A mower's cutter turns clockwise, seen from above, at 2,250 rpm and carries two free-swinging knives on pivots 250 mm from its axis; they must cut an 800 mm circle through grass and 25 mm stems, survive stones, and lift the grass before cutting it. Each knife turns on a bush 28 mm in diameter and 5.5 mm long, held between the carrier above and a flange 42 mm wide and 6 mm thick below; the cutting plane lies 18 mm under the carrier. Guards hang 470 mm before and behind the cutter's axis, the deck's steel sides stand 411 mm to its right and left, and we need 600 knives a year.

The bush leaves 5.5 mm of height, so the knife is 5 mm thick and swings freely. Its flange ends 11.5 mm under the carrier; a flat knife would cut above it and let the flange rub on the stubble. Two 25° bends drop the blade 12.5 mm, which puts the edge in the cutting plane.

At speed the blade beyond the bends pulls with 0.31 kg × 0.36 m × (236 rad/s)² = 6.2 kN, 12.5 mm out of line with the root. On 70 × 5 mm that bends it with about 270 MPa. Hence 42CrMo4: laser-cut, bent soft at 10 mm radius, then hardened to 46 HRC for strength and edge alike.

The leading edge stands 12 mm forward and is ground last, to 25°. Behind it a 24 mm wing is turned up to lift the grass.

Swung out of line, the tip reaches 405 mm: well inside the guards, but only 6 mm from the deck's sides. The 28.6 mm hole keeps it loose when dirty.

The part in build123d (millimetres):

```python
"""Knife. Swings on its bush; the ground edge leads at -Y, and the wing behind it lifts the grass.
The origin is on the pivot, at the top of the root, 0.5 under the carrier; X points away from the cutter's axis, Z up."""

import math
from build123d import *

BELOW = (Align.CENTER, Align.CENTER, Align.MAX)


def sin(degrees):
    return math.sin(math.radians(degrees))


def cos(degrees):
    return math.cos(math.radians(degrees))


def tan(degrees):
    return math.tan(math.radians(degrees))


CUT, CUT_HEIGHT = 800, 60
SPINDLE_FOOT = 86
BLADE_T = 8
KNIFE_PIVOT = 250
KNIFE_WIDTH, KNIFE_T, KNIFE_CRANK, KNIFE_BUSH, KNIFE_BEVEL = 70, 5, 25, 28, 25
KNIFE_Z = SPINDLE_FOOT - BLADE_T - 0.5  # height of the root's top over the ground


def outline(points, radii=None):
    """A polygon; a point with a third number is rounded by that radius."""
    with BuildSketch(mode=Mode.PRIVATE) as face:
        flat = [p[:2] for p in points]
        area = sum(a[0] * b[1] - a[1] * b[0] for a, b in zip(flat, flat[1:] + flat[:1]))
        Polygon(*(flat if area > 0 else flat[::-1]), align=None)
        for p in points:
            if len(p) > 2 or radii:
                fillet(face.vertices().sort_by_distance((*p[:2], 0))[0], p[2] if len(p) > 2 else radii)
    return face.sketch


def setback(t, angle, r=None):
    return ((r or t) + (t if angle > 0 else 0)) * tan(abs(angle) / 2)


def fold(face, a, b, t, angle, depth=0, short=(0, 0), r=None, past_b=3):
    """Bends the sheet under face along the sharp line from a to b, whose left is outside; a positive angle folds it away from face.
    The bend stops short of a and b by short. depth adds a plain leg. Gives the leg's plane: X along the line from a, Y down the leg."""
    start, end = face.from_local_coords(a), face.from_local_coords(b)
    edge, length, back = Plane(start, x_dir=end - start, z_dir=face.z_dir), (end - start).length, setback(t, angle, r)
    add(edge * Pos(-3 * back, 0, 0) * Box(length + (3 + past_b) * back, back, t, align=(Align.MIN, Align.MAX, Align.MAX), mode=Mode.PRIVATE), mode=Mode.SUBTRACT)
    x0, x1 = short[0], length - short[1]
    root = Face(Wire.make_polygon([edge.from_local_coords(p) for p in ((x0, -back, 0), (x1, -back, 0), (x1, -back, -t), (x0, -back, -t))]))
    centre = edge.from_local_coords((0, -back, -t - (r or t) if angle > 0 else r or t))
    add(Solid.revolve(root, abs(angle), Axis(centre, edge.x_dir * (-1 if angle > 0 else 1))))
    leg = Plane(start, x_dir=edge.x_dir, z_dir=edge.z_dir * cos(angle) + edge.y_dir * sin(angle))
    if depth:
        extrude(leg * outline([(x0, back), (x1, back), (x1, depth), (x0, depth)]), amount=-t)
    return leg


def pierce(face, points, d, depth):
    """Round holes, from face inward."""
    add([face * Pos(*p, 0) * Cylinder(d / 2, depth, align=BELOW, mode=Mode.PRIVATE) for p in points], mode=Mode.SUBTRACT)


KNIFE_DROP, KNIFE_KNEE, KNIFE_EDGE, KNIFE_RADIUS = KNIFE_Z - KNIFE_T - CUT_HEIGHT, 34, 12, 10
KNIFE_TIP = math.sqrt((CUT / 2) ** 2 - (KNIFE_WIDTH / 2 + KNIFE_EDGE) ** 2) - KNIFE_PIVOT

w, t, r, run = KNIFE_WIDTH, KNIFE_T, KNIFE_RADIUS, KNIFE_DROP / sin(KNIFE_CRANK)
length, back = KNIFE_TIP - KNIFE_KNEE - run * cos(KNIFE_CRANK), setback(t, -KNIFE_CRANK, r)
with BuildPart() as knife:
    extrude(outline([(-30, -w / 2, 28), (KNIFE_KNEE, -w / 2), (KNIFE_KNEE, w / 2), (-30, w / 2, 28)]), amount=-t)
    ramp = fold(Plane.XY, (KNIFE_KNEE, w / 2), (KNIFE_KNEE, -w / 2), t, KNIFE_CRANK, run, r=r)
    flat = fold(ramp, (0, run), (w, run), t, -KNIFE_CRANK, r=r)
    extrude(flat * outline([(0, back), (w, back), (w, 10), (w + KNIFE_EDGE, 22), (w + KNIFE_EDGE, length), (0, length)]), amount=-t)
    fold(flat, (0, 26), (0, length), t, -KNIFE_CRANK, 24, (0, 4), r)
    edge, z = -w / 2 - KNIFE_EDGE, -KNIFE_DROP - t
    extrude(Plane.YZ * outline([(edge, z), (edge + t / tan(KNIFE_BEVEL), z + t), (edge, z + t)]), amount=KNIFE_TIP, mode=Mode.SUBTRACT)
    pierce(Plane.XY, [(0, 0)], KNIFE_BUSH + 0.6, t)

result = knife.part
```
